Grip air pushes a magnet piston with up to 344 N through this part, which carries the piston's seal (25 x 19 x 2.5 mm, in a 25 mm bore) and centres the magnet's two steel yokes without joining them magnetically. The yokes' rear ends are the datum: the core is 15.92 mm across with a 14 x 1 mm O-ring near its end and takes an M4 screw from behind, the sleeve has a 20 mm bore, and the magnet between them starts 4 mm ahead. Parked, a 16 mm boss in the cylinder, with an 8 mm hole through it for the screw's head, comes up to 2.1 mm behind the datum, with a 14 x 8 mm buffer ring on it that reaches 1.5 mm; a land of 21 mm bore lies 5.6 mm behind. Quantity: 1,000 a year.

Steel here would bridge core and sleeve and short the magnet, so the part is 6061-T6, turned. Pilot, seal groove and core seat are cut in one chucking to keep them concentric.

A collar 4 mm long, 19.92 mm outside and 16 mm inside, centres the sleeve on its outside and the core on its inside, and its bore is the O-ring's sealing surface. It ends where the magnet begins.

The flange is 24.5 mm across and 5 mm long, with the seal groove in its middle. A 17 mm recess, 3.5 mm deep, takes in the cylinder's boss, which saves length. Its floor is 1.5 mm thick: it meets the buffer and seats the screw head, with a 4.5 mm hole for the screw. Between recess and groove root 1 mm of wall remains. The air's push goes straight into the rear ends of core and sleeve.

The part in OpenSCAD (millimetres):

```openscad
// Seal holder. It stands on the flange's rear end; the datum, the yokes' rear ends, is at z = 5.

$fn = 96;
eps = 0.01;

lead_in = 0.3;
play = 0.08;  // of the pilot in the sleeve, taken off the pilot; the sleeve's nickel plating takes up to half of it
m4_clear = 4.5;
bore = 25;
piston_groove_d = 19;
piston_groove_width = 2.5;
holder_d = 24.5;
holder_length = 5;
holder_pilot = 4;
holder_recess_d = 17;
holder_recess_depth = 3.5;
core_d = 16;
cover_bore = 20;

pilot = cover_bore - play;
top = holder_length + holder_pilot;

// Half of a round piece's section through its axis, from corners [diameter, z].
module half_section(corners) {
    polygon([for (c = corners) [c[0] / 2, c[1]]]);
}

module ring(outside, inside, height) {
    difference() {
        cylinder(d = outside, h = height);
        translate([0, 0, -eps])
            cylinder(d = inside, h = height + 2 * eps);
    }
}

module holder() {
    difference() {
        rotate_extrude()
            half_section([
                [holder_recess_d, 0], [holder_d - 2 * lead_in, 0], [holder_d, lead_in], [holder_d, holder_length],
                [pilot, holder_length], [pilot, top - lead_in], [pilot - 2 * lead_in, top],
                [core_d + 2 * lead_in, top], [core_d, top - lead_in], [core_d, holder_length],
                [m4_clear, holder_length], [m4_clear, holder_recess_depth], [holder_recess_d, holder_recess_depth]
            ]);
        translate([0, 0, (holder_length - piston_groove_width) / 2])
            ring(bore, piston_groove_d, piston_groove_width);
    }
}

holder();
```
